The motor of a small bench centrifuge hangs on soft mounts, and this part joins the two. Measure from the motor's axis.

- Motor: 28 mm can, about 100 g, with a front boss 10 mm across that centres it, and two M2.5 threads on an 8 mm radius, opposite each other on the x axis.
- Mounts: three rubber grommets on a 21.5 mm radius, 120° apart, one toward −y. Each has an 8.5 mm neck and a groove for a 1 mm panel.
- Three bosses of a cover, 5.2 mm across, stand on a 30.5 mm radius midway between the grommets. Elsewhere there is room to a 30 mm radius. The whole drive sways by 1.15 mm.
- Rotating force from unequal tubes: 5.5 N at 6,000 rpm.
- The motor must stand central between the mounts.
- Yearly need: 20,000.

The grommets' grooves ask for a 1 mm panel, and nothing needs a bend, so this is a flat stamping in galvanised steel. The zinc protects the faces without a further coating.

Three mounts suggest a triangle. Its corners have a 6.5 mm radius about the grommet centres, which leaves 2.25 mm of steel round each 8.5 mm hole and reaches 28 mm from the axis. The straight sides pass 17 mm from the axis, far inside the cover's bosses.

The centre hole is 10.1 mm and locates the motor by its boss. The two screw holes are 2.8 mm, so they clamp without fighting the boss for position. Between them and the centre hole 1.5 mm of steel remains, enough to punch cleanly at this thickness.

All six holes are struck at once. Their spacing then comes from the tool and not from strip feed, and the motor stands central. At 20,000 a year the tool is worth having.

The part in CadQuery (millimetres):

```python
"""Motor plate."""

from math import cos, radians, sin
import cadquery as cq

MOTOR_BOSS = 10
MOTOR_HOLES = 16
MOUNT_R = 21.5
GROMMET_NECK = 8.5
SHEET = 1
PLATE_CORNER = 6.5


def ring(radius, count, start):
    return [(radius * cos(a), radius * sin(a)) for a in (radians(start + k * 360 / count) for k in range(count))]


MOUNTS = ring(MOUNT_R, 3, -90)
PLATE_OUTLINE = ring(MOUNT_R + 2 * PLATE_CORNER, 3, -90)
PLATE_HOLES = [(0, 0, MOTOR_BOSS + 0.1), *[(x, y, 2.8) for x, y in ring(MOTOR_HOLES / 2, 2, 0)], *[(x, y, GROMMET_NECK) for x, y in MOUNTS]]

plate = (
    cq.Workplane("XY")
    .polyline(PLATE_OUTLINE)
    .close()
    .extrude(SHEET)
    .edges("|Z")
    .fillet(PLATE_CORNER)
    .faces(">Z")
    .workplane(origin=(0, 0, 0))
)
for x, y, d in PLATE_HOLES:
    plate = plate.pushPoints([(x, y)]).hole(d)

result = plate
```
